Between a grinder's workhead and its foot goes a part that lets the workhead swivel about a vertical axis and tilt about a horizontal one. The foot's top is 96 mm in diameter, with a 40 mm spigot 5 high and an M12 stud; its nut must be reached from above. Taking that top and the swivel axis as datum, the tilt axis is 113 mm up, and the workhead's 76 mm round face meets this part 21 mm behind the swivel axis, also with a 40 x 5 spigot. An M12 x 50 clamp lever screws into the workhead from behind. The work spindle runs 25 mm in front of the swivel axis, and its 74 mm barrel must clear. Tool weight and cut put about 10 N·m on the tilt joint. Each joint needs a mark for a scale on the neighbouring part; the lower one is a riveted pointer. 300 a year.

Two machined joints at right angles, joined by a stiff wall, suit a sand casting in GJL-300. It parts on its middle plane, so both discs draw with a slight crown.

The lower disc is 96 across and 21 thick, the upper 76 and 34 thick. Each has a 40 mm socket 5.5 deep, so the faces meet before the spigots bottom, and a 13 mm hole for its M12 clamp.

The wall stands wholly behind the swivel axis, from 23 to 48 mm. That leaves room for a spanner on the stud's nut, and for the barrel above it.

The tilt joint holds by friction on a ring from about 42 to 74 mm. With 100 N on an 83 mm lever the clamp pulls about 3,400 N, and 0.15 × 3,400 × 0.029 = 15 N·m, against the 10 asked for.

A line is cut in the upper rim, and two rivet holes at the back of the lower one take the pointer.

The part in CadQuery (millimetres):

```python
"""Workhead upright. Its swivel face is z = 0."""

import cadquery as cq
from math import cos, degrees, pi, radians, sin, tan

DRAFT, STOCK, CAST_FILLET = 1.5, 3, 4  # of the castings; stock is what is machined off
LEAD_IN = 0.8
CROWN, SKIM = 1.2, 1.5  # the rise that gives draft to a face across the parting, and the depth of a washer's seat
CLEARANCE = {2.5: 2.9, 3: 3.4, 4: 4.5, 5: 5.5, 6: 6.6, 8: 9, 10: 11, 12: 13}
RIVET_HOLE = (2, 6)
WAY_Z = 101
SADDLE_H = 39
SADDLE_TOP = WAY_Z + SADDLE_H
TICK_W = 0.3
TABLE_H = 34
GUIDE_H = 28  # profile rail 15 with square carriages
TABLE_Z = SADDLE_TOP + GUIDE_H
TABLE_TOP = TABLE_Z + TABLE_H
SPIGOT_D = 40
SPIGOT_H = 5
SCALE_T = 0.76
POINTER_SIZE = (22, 10)
POINTER_RIVETS = 15
CENTRE_H = 140
WORK_Z = TABLE_TOP + CENTRE_H
NUT_SEAT = {10: 21, 12: 26}
TURRET_D = 96
TURRET_Z = 229
TURRET_H = 21
CHEEK_D, CHEEK_X = 76, (-55, -21)


def cast_disc(d, span):
    """A round that stands across the parting, from which both its faces fall away."""
    low, high = span
    fall = d * tan(radians(DRAFT))
    section = (
        cq.Workplane("XZ")
        .polyline([(0, low), (d, low + fall), (d, high - fall), (0, high), (-d, high - fall), (-d, low + fall)])
        .close()
        .extrude(d, both=True)
    )
    return cq.Workplane("XY", origin=(0, 0, low)).circle(d / 2).extrude(high - low).intersect(section)


def gusset_section(x, y, z, radius=CAST_FILLET):
    """The section of a cast fillet in an inside corner; its faces leave along X and Z."""
    square = [(-3, -3), (radius + 3, -3), (radius + 3, -0.5), (0.5, 0.5), (-0.5, radius + 3), (-3, radius + 3)]
    wire = cq.Wire.makePolygon([cq.Vector(x + u, y, z + v) for u, v in square], close=True)
    corner = cq.Workplane(obj=wire).vertices(cq.selectors.NearestToPointSelector((x + 0.5, y, z + 0.5)))
    return wire.fillet2D(radius, corner.vals())


TURRET_POINTER_Z = 1 + POINTER_SIZE[1] / 2

axis = WORK_Z - TURRET_Z
foot_plane = cq.Plane(origin=(0, 0, 0), xDir=(0, 1, 0), normal=(0, 0, 1))


def upright_casting():
    """It parts on its middle plane, y = 0."""
    r, inner = TURRET_D / 2, CHEEK_X[1] - 2
    back, front = CHEEK_X[0], CHEEK_X[1] + STOCK

    column = (
        cq.Workplane("XY")
        .polyline([(-r - 2, -27), (inner - CROWN, -34), (inner, 0), (inner - CROWN, 34), (-r - 2, 27)])
        .close()
        .extrude(axis)
        .edges("|Z")
        .edges(">Y or <Y")
        .fillet(3)
        .intersect(cq.Workplane("XY").circle(r).extrude(axis))
        .edges("|Z")
        .edges("<X")
        .fillet(8)
    )

    span = (-front - CROWN, SKIM - back)
    cheek = (
        cast_disc(CHEEK_D, span)
        .edges("%ELLIPSE")
        .filter(lambda e: e.Center().z > sum(span) / 2)
        .fillet(6)
    )
    cheek_plane = cq.Plane(origin=(0, 0, axis), xDir=(0, 1, 0), normal=(-1, 0, 0))
    upright = column.union(cq.Workplane(obj=cheek.val().moved(cq.Location(cheek_plane))))

    # A cast fillet where the cheek meets the column
    upright = upright.edges(
        cq.selectors.BoxSelector((-r - 1, -40, axis - 43), (inner + 3, 40, axis - 3), boundingbox=True)
    ).fillet(2)

    turret = cast_disc(TURRET_D, (-STOCK - CROWN, TURRET_H + SKIM))
    upright = upright.union(cq.Workplane(obj=turret.val().moved(cq.Location(foot_plane))))

    gusset = cq.Solid.makeLoft(
        [
            gusset_section(inner - CROWN * abs(side), 30 * side, TURRET_H + SKIM - CROWN * abs(side))
            for side in (-1, 0, 1)
        ],
        True,
    )
    return upright.union(cq.Workplane(obj=gusset))


upright = upright_casting()

# The swivel face and the cheek's face, each with its spigot bore, bolt hole and nut seat
cheek_face = cq.Plane(origin=(CHEEK_X[1], 0, axis), xDir=(0, 1, 0), normal=(-1, 0, 0))
for plane, d, through in (
    (foot_plane, TURRET_D, TURRET_H),
    (cheek_face, CHEEK_D, CHEEK_X[1] - CHEEK_X[0]),
):
    face = cq.Workplane(plane)
    mouth = cq.Solid.makeCone(
        SPIGOT_D / 2 + LEAD_IN, SPIGOT_D / 2 - LEAD_IN, 2 * LEAD_IN, plane.origin, plane.zDir
    )
    upright = (
        upright.cut(face.circle(d / 2 + 1).extrude(-2 * STOCK))
        .cut(face.circle(SPIGOT_D / 2).extrude(SPIGOT_H + 0.5))
        .cut(cq.Workplane(obj=mouth))
        .cut(face.circle(CLEARANCE[12] / 2).extrude(through))
        .cut(face.workplane(offset=through).circle(NUT_SEAT[12] / 2).extrude(STOCK))
    )

# The two rivets of the pointer that lies on the turret's round
for side in (-1, 1):
    angle = radians(180 + side * degrees(POINTER_RIVETS / TURRET_D))
    way = cq.Plane(origin=(0, 0, TURRET_POINTER_Z), xDir=(0, 0, 1), normal=(cos(angle), sin(angle), 0))
    upright = upright.cut(
        cq.Workplane(way)
        .workplane(offset=TURRET_D / 2 - RIVET_HOLE[1])
        .circle(RIVET_HOLE[0] / 2)
        .extrude(RIVET_HOLE[1] + SCALE_T + 1)
    )

# The index line, a graver's vee
vee = TICK_W * cos(pi / 6)
upright = upright.cut(
    cq.Workplane("YZ", origin=(CHEEK_X[1], 0, axis + CHEEK_D / 2))
    .polyline([(0, -vee), (TICK_W, vee), (-TICK_W, vee)])
    .close()
    .extrude(-5)
)

result = upright
```
